An instrument deck rests on three 6 mm steel balls. One seat fixes its position. This one, 216 mm away, must stop the deck turning while leaving the ball free to slide along the line between the two. Levelling makes it slide up to 0.5 mm each way.

Take the ball's centre as datum. A machined land of the deck, at least 15 mm across, faces down 3.3 mm above it, with a 9 mm hole, 5 mm deep, on the same axis. The seat can be turned in that hole to aim it before it is fixed for good.

The ball presses upward with up to 50 N in use, and with up to 290 N when the crated unit takes a 15 g knock. The seat must not dent, because the levelling has to repeat. Cleanroom, a little grease allowed. We need 60 a year.

Two flat flanks at 45° give the ball one free direction. At 290 N each flank takes 290 / (2 cos 45°) = 205 N. A 3 mm radius on a flat then gives about 3.8 GPa at the contact. That calls for hardened steel, so the seat is 440C at 58 HRC, good for about 4.2 GPa.

It is turned, grooved, hardened, and ground on both flanks. A 1.5 mm wide groove at the bottom of the vee gives the grinding wheel room to run out.

The 12 mm head bears on the land, so height does not depend on the adhesive. It is 1.6 mm high; the ball touches 1.2 mm from the land, just inside the flanks' edge. The 8.94 mm shank leaves a 0.03 mm bond line all round and stops 0.5 mm short of the hole's floor. Being round, it can be aimed before the bond sets.

CAD program (CadQuery, mm):

```python
"""Vee seat. The origin is on the deck's land, on the hole's axis. Z points down, so the ball's centre is at z = 3.3; the vee runs along X."""

from math import cos, radians, tan
import cadquery as cq

BOND = 0.06  # a bonded shank is so much under its hole
BALL_D = 6
BOSS_ABOVE_BALL = 3.3
SEAT_D = 12
SEAT_SHANK_D = 9  # the hole; the shank is BOND smaller
SEAT_SHANK = 4.5
SEAT_HIGH = 1.6
SEAT_SLOPE = 45
VEE_RELIEF = 1.5
RELIEF_FLOOR = -1.5


def seat_blank(high):
    """The head bears on the deck's land."""
    r, shank = SEAT_D / 2, (SEAT_SHANK_D - BOND) / 2
    return (
        cq.Workplane("XZ")
        .polyline([(0, -SEAT_SHANK), (shank - 0.3, -SEAT_SHANK), (shank, 0.8 - SEAT_SHANK), (shank, 0), (r, 0), (r, high - 0.2), (r - 0.2, high), (0, high)])
        .close()
        .revolve(360, (0, 0, 0), (0, 1, 0))
    )


SEAT_APEX = BOSS_ABOVE_BALL - BALL_D / 2 / cos(radians(SEAT_SLOPE))
SEAT_FLANK = (SEAT_D / 2, SEAT_APEX + SEAT_D / 2 * tan(radians(SEAT_SLOPE)))

vee = (
    cq.Workplane("YZ")
    .polyline([(0, SEAT_APEX), SEAT_FLANK, (-SEAT_FLANK[0], SEAT_FLANK[1])])
    .close()
    .extrude(SEAT_D, both=True)
)
relief = cq.Workplane("YZ").slot2D(-2 * RELIEF_FLOOR, VEE_RELIEF, 90).extrude(SEAT_D, both=True)

result = seat_blank(SEAT_HIGH).cut(vee).cut(relief)
```
